On each side of a tracked machine, a plate ties the oil tank to the wheel motor, engine deck and track frame, in mud and wet; 800 are needed a year, and the motor puts in 500 N m and a track pull of 4.4 kN that acts 107 mm outboard. From the motor's axis, the tank's flat side ends 140 mm ahead and spans 211 mm below to 24 mm above; the deck's underside is 89 mm above, from 80 mm ahead to 232 mm behind; a tray's 6 mm edge meets the plate 140 mm below, from 20 mm ahead to 230 mm behind; and two 60 mm square tubes meet it 181 mm below, 230 and 580 mm ahead. The motor has a 108 mm pilot and four M12 threads on a 147 mm circle at 45 degrees, a 42.4 mm brake tube passes 35 mm behind and 108 mm below on the left side only, a sight gauge 595 mm ahead and 25 mm below must stay in view, and the track runs 21 mm outside the tank's side.

One flat plate takes all these joints, laser cut from 8 mm S235. It leaves 13 mm to the track. It laps 500 mm of the tank's side, which gives long welds, and runs 232 mm behind the motor to carry deck and tray.

The top edge slopes down toward the front. It still backs the whole end of each square tube, but passes about 90 mm below the sight gauge, which a full-height plate would cover.

The motor's pilot sits in a 109 mm hole, with four 13.5 mm holes for its M12 bolts. The torque puts 500 / (4 × 0.0735) = 1.7 kN on each bolt. Bending from the overhung track pull is still to be tested. The 42.8 mm brake hole is cut in every plate, so that one shape serves both sides. There is also a 70 mm opening behind the motor. Powder coat follows the welding.

The model, in CadQuery:

```python
"""Side plate. x runs to the rear and z up from the ground; the motor's axis, from which the brief measures, stands at DRIVE."""

import math
import cadquery as cq


def polar(radius, angle, x=0, y=0):
    return x + radius * math.cos(math.radians(angle)), y + radius * math.sin(math.radians(angle))


def ring(radius, count, first=0, x=0, y=0):
    return [polar(radius, first + k * 360 / count, x, y) for k in range(count)]


SIDE_T = 8
DECK_Z = 461
DECK_T = 6
DRIVE = (780, 366)
WHEEL_MOTOR_BOLTS = ring(73.5, 4, 45)
BRAKE_X, BRAKE_Z = 815, 258  # the brake tube's axis, in line with a gap between two teeth of the track's drive sprocket
BRAKE_GUIDE_D = 42.4

cheek = (
    cq.Workplane("XZ")
    .polyline([(140, 150), (1012, 150), (1012, DECK_Z - DECK_T), (700, DECK_Z - DECK_T), (640, 385), (140, 222)])
    .close()
    .pushPoints([DRIVE])
    .circle(109 / 2)
    .pushPoints([(DRIVE[0] + x, DRIVE[1] + z) for x, z in WHEEL_MOTOR_BOLTS])
    .circle(13.5 / 2)
    .pushPoints([(BRAKE_X, BRAKE_Z)])
    .circle((BRAKE_GUIDE_D + 0.4) / 2)
    .pushPoints([(915, 385)])
    .circle(70 / 2)
    .extrude(SIDE_T / 2, both=True)
    .edges("|Y and <X")
    .fillet(10)
    .edges("|Y and >X and <Z")
    .fillet(25)
)

result = cheek
```
